This is the front of a wall exhaust fan, and it carries everything else. Datum: fan axis, x right, y up; depth counts back from the face.

- Wall at depth 32, with a 340 mm square opening; four 4.5 mm screws on a 388 mm square.
- Motor: 76 mm body, depth 64–114.5 with its earth screw; 84 mm mounting plate. Three ears at radius 50, 30/150/270°, depth 86, for 4.2 mm tapping screws. 1.2 kg with impeller.
- Impeller: 286 mm, depth 23–76, 1,300 rpm.
- Guard: 353.2 mm ring, 10 deep; 12 mm hooks on the diagonals catch 1.2 mm at depth 18.
- Sleeve: 2.9 mm screws, diagonals, radius 166, depth 32.
- Slider: 3 mm plate, x 151.5, y −173 to −101 behind the face and up to −63 behind the rebate; 11 mm wide shield, y −138 to −63, depth 29.8–31.8; slides 28.5 down; stop takes 30 N.
- Power lead: 6.6 mm, through the right skirt at y −140, depth 9. Motor cable: 6 mm, along the strut at 330°. Pull cord: 1.5 mm, through the lower skirt at x 151.5, depth 18.
- Latch wire: 1 mm, x 144.5, y −200 to −133, depth 13.
- Wiring cover: x 169 to 206.8, y −182 to −52, seated at depth 12.5.
- Mains gear, latch and closing spring: 2.9 mm screws, depth 12.5, at 174.4/−126.1, 184.7/−103.9, 177/−186.5, 195/−47.5, 197/−148, 197/−132, 187/−171, 187/−163, 198/−80, 163.5/−122, 142.4/−200.
- 50,000 a year.

Mains joints sit behind this part, so it is moulded in flame-retardant ABS (V0). One moulding does the work of plate, air duct and motor mount, which 50,000 a year justifies.

The plate is 420 mm square with 2.5 mm walls and a 32 mm skirt. Tubular feet carry the wall screws' force straight to the wall. A bell mouth narrows from 340 mm to a 296 mm throat, 5 mm clear of the blade tips.

Three channel struts, 18 mm wide and up to 32 mm deep, hold the motor's ring. They open to the front, so the mould pulls straight, and their floors join behind the motor as ties. The ring's 90 mm bore leaves 7 mm of cooling air round the motor's body, but only 3 mm past the edge of its 84 mm mounting plate.

The guard sits in a rebate 10 mm deep, with a window and a catch for each hook. Behind the face, two ribs 3.4 mm apart guide the slider and a third stops it. The small screws cut their own threads in bosses cored 2.3 mm.

The part in FreeCAD (millimetres):

```python
"""Panel."""

import math

import FreeCAD as App
import Part
from FreeCAD import Vector

WALL, THIN, RIB, DRAFT, PLAY = 2.5, 2, 1.5, 1, 0.2
PANEL, PANEL_R, EDGE_R = 420, 10, 4
FIX_PITCH, FIX_D, RECESS_D, RECESS = 388, 5.5, 14, 5
REBATE_R, MOUTH_R, THROAT_R, LIP_R = 177, 170, 148, 144.5
STRUTS, STRUT_W, STRUT_HOLE_R = (90, 210, 330), 18, 134
EARS, EAR_R = (30, 150, 270), 50
SKIRT, REBATE, BELL, THROAT, THROAT_END, SEAT_END = 32, 10, 45, 86, 106, 118  # depths
SEAT_R, SEAT_H, FLANGE_R, EAR_BOSS = 45, 20, 55, 13
STIFFENERS, STIFFENER_L = (45, 135, 225), 70
BOSS_D = 6.2
PILOT = 2.3
DECK = REBATE + WALL  # where the bosses behind the face end
HOOKS = (45, 135, 225, 315)
HOOK_W = 12
CATCH_R = 176.9
CATCH = 18
LUGS = (45, 135, 225, 315)
LUG_R = 166
ARM_X = 151.5
STROKE = 28.5
SLIDER_T = 3
SLIDER_Y = (-173, -101)
SLIDER_TAIL = -63
SHIELD_W = 11
GROOVE_H = 4
LEDGE_L = 6
CORD_DEPTH = 18
WIRE_D = 1
WIRE_EYE = 2.1
WIRE_X = 144.5
WIRE_Y = -200
WIRE_GUIDE = 22
KEEPER_L = 7
KEEPER_AT = 63
KEEPER_END = 24
SPRING_X = 163.5
SPRING_Y = -122
LEAD_Y, LEAD_D, CORD_D = -140, 6.6, 1.5
LEAD_DEPTH = 9
CABLE_D = 6
BOX_X = (169, 206.8)
BOX_Y = (-182, -52)
COVER_SCREWS = [(177, -186.5), (195, -47.5)]
SWITCH_HOLES = (10.3, 22.2)
SWITCH_AT = (179.5, -115)
CAPACITOR_AT = (198, -80)
BLOCK_AT = (187, -167)
BLOCK_PITCH = 8
CLAMP_X = 197
CLAMP_PITCH = 16
SWITCH_SCREWS = [(SWITCH_AT[0] + side * SWITCH_HOLES[0] / 2, SWITCH_AT[1] + side * SWITCH_HOLES[1] / 2) for side in (-1, 1)]
CLAMP_SCREWS = [(CLAMP_X, LEAD_Y + side * CLAMP_PITCH / 2) for side in (-1, 1)]
BLOCK_SCREWS = [(BLOCK_AT[0], BLOCK_AT[1] + side * BLOCK_PITCH / 2) for side in (-1, 1)]
WIRE_SCREW = (WIRE_X - WIRE_EYE, WIRE_Y)
WASHER_SCREWS = [CAPACITOR_AT, (SPRING_X, SPRING_Y)]

O, X, Z = Vector(0, 0, 0), Vector(1, 0, 0), Vector(0, 0, 1)


def lean(height, angle=DRAFT):
    return height * math.tan(math.radians(angle))


def wedge(width, length, height, dx, dy):
    """A rectangle drawn up from z = 0, its sides leaning in by dx and dy."""
    x, y = width / 2, length / 2
    return Part.makeWedge(-x, 0, -y, dy - y, dx - x, x, height, y, y - dy, x - dx).rotated(O, X, 90)


def block(width, length, z0, z1, draft=DRAFT, r=0):
    """A rectangle at z0, drawn to z1 and narrowing on the way."""
    height = abs(z1 - z0)
    inset = lean(height, draft)
    if r:
        x, y = width / 2 - r, length / 2 - r
        corners = [
            Part.makeCone(r, r - inset, height, O, Z, 90).rotated(O, Z, angle).translated(Vector(*corner, 0))
            for angle, corner in ((0, (x, y)), (90, (-x, y)), (180, (-x, -y)), (270, (x, -y)))
        ]
        body = wedge(width, 2 * y, height, inset, 0).fuse([wedge(2 * x, length, height, 0, inset), *corners])
        body = body.removeSplitter()
    else:
        body = wedge(width, length, height, inset, inset)
    if z1 < z0:
        body = body.rotated(O, X, 180)
    return body.translated(Vector(0, 0, z0))


def round_top(body, r):
    """The body with the edges of its top face filleted."""
    top = max(body.Faces, key=lambda face: face.CenterOfMass.z)
    return body.makeFillet(r, top.Edges)


def section(*points):
    """A line through (radius, z) points."""
    return Part.makePolygon([Vector(x, 0, z) for x, z in points])


def spin(profile, seam):
    """A closed profile revolved about z, with its seam at an angle."""
    return Part.Face(profile).revolve(O, Z, 360).rotated(O, Z, seam)


def turned(*points, seam=90):
    """A body of revolution about z through (radius, z) points."""
    return spin(section(*points, points[0]), seam)


def post(r, z0, z1, draft=DRAFT, bore=0):
    """A circle at z0, drawn to z1 and narrowing on the way; a bore is cored from z1."""
    height = abs(z1 - z0)
    return turned((max(bore / 2 - lean(height, 0.6), 0), z0), (r, z0), (r - lean(height, draft), z1), (bore / 2, z1))


def at(points, body):
    """A copy of the body at each point."""
    return [body.translated(Vector(x, y, 0)) for x, y in points]


def around(angles, body):
    """A copy of the body at each angle about z."""
    return [body.rotated(O, Z, angle) for angle in angles]


def flare(start, end):
    """An arc that leaves its start along the draft."""
    dx, dy = end[0] - start[0], end[1] - start[1]
    bulge = math.tan((math.radians(90 - DRAFT) - math.atan2(dy, dx)) / 2)
    middle = (start[0] + end[0] - dy * bulge) / 2, (start[1] + end[1] + dx * bulge) / 2
    return Part.Arc(*[Vector(x, 0, z) for x, z in (start, middle, end)]).toShape()


def corner_box(inset, z0, z1, draft=DRAFT, wider=0):
    """The wiring box's outline."""
    width, length = BOX_X[1] - BOX_X[0] - 2 * inset + wider, BOX_Y[1] - BOX_Y[0] - 2 * inset
    return block(width, length, z0, z1, draft, 3 - inset).translated(Vector((sum(BOX_X) + wider) / 2, sum(BOX_Y) / 2, 0))


def lead_notch():
    return block(12, LEAD_D + 1.5, -SKIRT, LEAD_D / 2 + 0.4 - LEAD_DEPTH, 0.6).translated(Vector(PANEL / 2, LEAD_Y, 0))


def cord_notch():
    return block(5, 12, -SKIRT, 2 * CORD_D - CORD_DEPTH, 3).translated(Vector(ARM_X, -PANEL / 2, 0))


def spider(r, inset=0):
    """The room for the struts: flat at the back, and falling to the throat's end."""
    return turned((0, -THROAT), (r, -THROAT), (r - PLAY, inset - THROAT_END), (STRUT_HOLE_R - 10, inset - SEAT_END), (0, inset - SEAT_END))


def strut_hole():
    """Through a strut's floor at its outer end, up to the throat's lip."""
    hole = block(20, STRUT_W - 2 * WALL + 0.6, -SEAT_END, -THROAT - WALL, 0.5).translated(Vector(STRUT_HOLE_R + 10, 0, 0))
    return hole.common(post(THROAT_R + 0.1, -SEAT_END, -THROAT - WALL, 0.6))


panel = round_top(block(PANEL, PANEL, -SKIRT, 0, r=PANEL_R), EDGE_R)
cavity = block(PANEL - 2 * WALL, PANEL - 2 * WALL, -SKIRT, -WALL, r=PANEL_R - WALL)
panel = panel.cut(round_top(cavity, EDGE_R - WALL))

# Recessed fixing holes, on feet that reach the wall
fixings = [(x * FIX_PITCH / 2, y * FIX_PITCH / 2) for x in (-1, 1) for y in (-1, 1)]
panel = (
    panel.fuse(at(fixings, post(RECESS_D / 2 + THIN, -WALL, -RECESS - WALL, 3)))
    .fuse(at(fixings, post(FIX_D / 2 + WALL, -RECESS, -SKIRT)))
    .cut(at(fixings, post(RECESS_D / 2, 0, -RECESS, 3)))
    .cut(at(fixings, post(FIX_D / 2, 0, -SKIRT, 0.5)))
)

# Stiffening ribs, and the wiring box's wall, which runs into the skirt
stiffener = block(STIFFENER_L, RIB, -WALL, -REBATE).translated(Vector(REBATE_R + STIFFENER_L / 2, 0, 0))
box_wall = (
    corner_box(0, -WALL, -DECK, 0.6, 8)
    .cut(corner_box(RIB, -DECK, -WALL, 0.6, 8))
    .common(block(PANEL - WALL, PANEL, 0, -SKIRT, 0))
)
panel = panel.fuse(around(STIFFENERS, stiffener)).fuse(box_wall)

# The slider's groove, two posts that guide its shield, and its stop; the rebate's wall stops it above
low = SLIDER_Y[0] - STROKE
groove = [(ARM_X + side * (SLIDER_T + RIB + 2 * PLAY) / 2, (low + SLIDER_Y[1] + 4) / 2) for side in (-1, 1)]
panel = (
    panel.fuse(at(groove, block(RIB, SLIDER_Y[1] - low - 4, -WALL, -WALL - GROOVE_H, 0.6)))
    .fuse(block(7, 1.8, -WALL, 0.5 - SKIRT, 0.5).translated(Vector(ARM_X - SHIELD_W / 2 - 3.5, SLIDER_Y[1] - 9, 0)))
    .fuse(block(1.8, 16, -WALL, 0.5 - SKIRT, 0.5).translated(Vector(ARM_X + SHIELD_W / 2 + 0.9, SLIDER_Y[1] - 40, 0)))
    .fuse(block(RIB, 7.4, -WALL, -DECK, 0.5).translated(Vector(ARM_X, low - 3.7, 0)))
)
# slotted rib that aims the latch wire
panel = panel.fuse(block(6, RIB, -WALL, -DECK - 4, 0.5).translated(Vector(WIRE_X, WIRE_Y + WIRE_GUIDE, 0)))
panel = panel.cut(block(WIRE_D + PLAY, 3, -DECK - 4, 2 - DECK, 0.5).translated(Vector(WIRE_X, WIRE_Y + WIRE_GUIDE, 0)))
# keeper that holds its tip in the heart cam
keeper = block(KEEPER_L, RIB, -WALL, -KEEPER_END, 0.5)
panel = panel.fuse(keeper.translated(Vector(WIRE_X - WIRE_D / 2 - PLAY - KEEPER_L / 2, WIRE_Y + KEEPER_AT, 0)))

# Grille rebate, bell mouth, and the throat with its lip
panel = panel.cut(Part.makeCylinder(REBATE_R + 2, DECK, Vector(0, 0, -DECK)))
waist = THROAT_R + lean(THROAT - BELL)
inner, mouth = (waist, -BELL), (MOUTH_R, -REBATE)
outer, mouth_back = (waist + WALL, -BELL), (MOUTH_R + 1.5, -DECK)
mouth_edge = (MOUTH_R + 1.5, -REBATE)
rebate = turned(
    mouth_edge,
    (REBATE_R - PLAY, -REBATE),
    (REBATE_R, 0),
    (REBATE_R + WALL, 0),
    (REBATE_R + WALL - 0.2, -DECK),
    mouth_back,
    seam=341,  # inside the wiring box's wall
)
throat = section(
    outer,
    (THROAT_R + WALL - lean(THROAT_END - THROAT), -THROAT_END),
    (THROAT_R, -THROAT_END),
    (THROAT_R - PLAY, -THROAT - WALL),
    (LIP_R, -THROAT - WALL),
    (LIP_R, -THROAT),
    (THROAT_R, -THROAT),
    inner,
)
rim = section(mouth, mouth_edge, mouth_back)
profile = Part.Wire([*rim.Edges, flare(outer, mouth_back), *throat.Edges, flare(inner, mouth)])
bell = spin(profile, STRUTS[0])
panel = panel.fuse([rebate, bell])

# A ledge on the rebate's back: the slider's shield runs between it and the sleeve's front wall
ledge = block(THIN, LEDGE_L, -DECK, THIN + 2 * PLAY - SKIRT, 0.5)
panel = panel.fuse(ledge.translated(Vector(ARM_X - (SLIDER_T + SHIELD_W) / 4, SLIDER_TAIL - STROKE - LEDGE_L / 2 - 1, 0)))

# A window and a catch for each of the grille's hooks, and bosses for the sleeve on the bell's back
catch = turned((REBATE_R - PLAY, -DECK), (REBATE_R + THIN, -DECK), (REBATE_R + THIN - 0.1, -CATCH), (CATCH_R, -CATCH))
catch = catch.common(block(10, HOOK_W + 4, -DECK, -CATCH).translated(Vector(REBATE_R, 0, 0)))
window = block(8, HOOK_W + 2, -REBATE, -DECK, 0).translated(Vector(REBATE_R, 0, 0)).common(post(REBATE_R - PLAY, 0, -SKIRT, 0))
lug = (
    post(BOSS_D / 2 + PLAY, -REBATE, -SKIRT)
    .translated(Vector(LUG_R, 0, 0))
    .cut(turned((0, 0), (MOUTH_R + 1, 0), (MOUTH_R + 1, -11), (MOUTH_R - 9, -18.5), (0, -18.5)))
)
panel = (
    panel.fuse(around(HOOKS, catch))
    .cut(around(HOOKS, window))
    .fuse(around(LUGS, lug))
    .cut(around(LUGS, post(PILOT / 2, -SKIRT, 15 - SKIRT, 0.5).translated(Vector(LUG_R, 0, 0))))
)

# Three like channel struts that run into the throat's wall
body = block(THROAT_R + 8, STRUT_W, -THROAT, -SEAT_END).translated(Vector(THROAT_R / 2, 0, 0)).common(spider(THROAT_R + 1))
channel = (
    block(120, STRUT_W - 2 * WALL, -THROAT, -SEAT_END)
    .translated(Vector(SEAT_R + WALL + 60, 0, 0))
    .common(spider(LIP_R, WALL))
)
panel = panel.fuse(around(STRUTS, body))

# Motor seat: a flanged ring, open so that air washes the motor; the struts' floors meet behind it as ties
panel = (
    panel.fuse(post(FLANGE_R, -THROAT, -THROAT - WALL))
    .fuse(post(SEAT_R + WALL, -THROAT, -THROAT - SEAT_H))
    .cut(around(STRUTS, channel))
    .cut(around(STRUTS, strut_hole()))
    .cut(post(SEAT_R, -THROAT, WALL - SEAT_END))
)
ear = post(4.4, -THROAT, -THROAT - EAR_BOSS).rotated(O, Z, 90).translated(Vector(EAR_R, 0, 0))
ear_hole = post(1.7, -THROAT, -THROAT - EAR_BOSS, 0.6).translated(Vector(EAR_R, 0, 0))  # for 4.2 mm tapping screws
cable_notch = block(12, CABLE_D + 2, -THROAT, -THROAT - 2 * CABLE_D, 3).translated(Vector(SEAT_R, 0, 0))
panel = panel.fuse(around(EARS, ear)).cut(around(EARS, ear_hole)).cut(around(STRUTS[-1:], cable_notch))

# Screw bosses, a web from the nearest to the box's wall, the lead's saddle, and notches for lead and pull cord
screws = [*SWITCH_SCREWS, *COVER_SCREWS, *CLAMP_SCREWS, *BLOCK_SCREWS, *WASHER_SCREWS, WIRE_SCREW]
panel = (
    panel.fuse(at(screws, post(BOSS_D / 2, -WALL, -DECK, 0.6, bore=PILOT)))
    .fuse(block(2, 4, -WALL, 0.5 - DECK, 0.5).translated(Vector(BOX_X[0] + 2, SWITCH_SCREWS[0][1], 0)))
    .fuse(block(RIB, CLAMP_PITCH - 4, -WALL, LEAD_D / 2 - LEAD_DEPTH - 0.5).translated(Vector(CLAMP_X, LEAD_Y, 0)))
    .cut(lead_notch())
    .cut(cord_notch())
)

result = panel.removeSplitter()
Part.show(result)
```
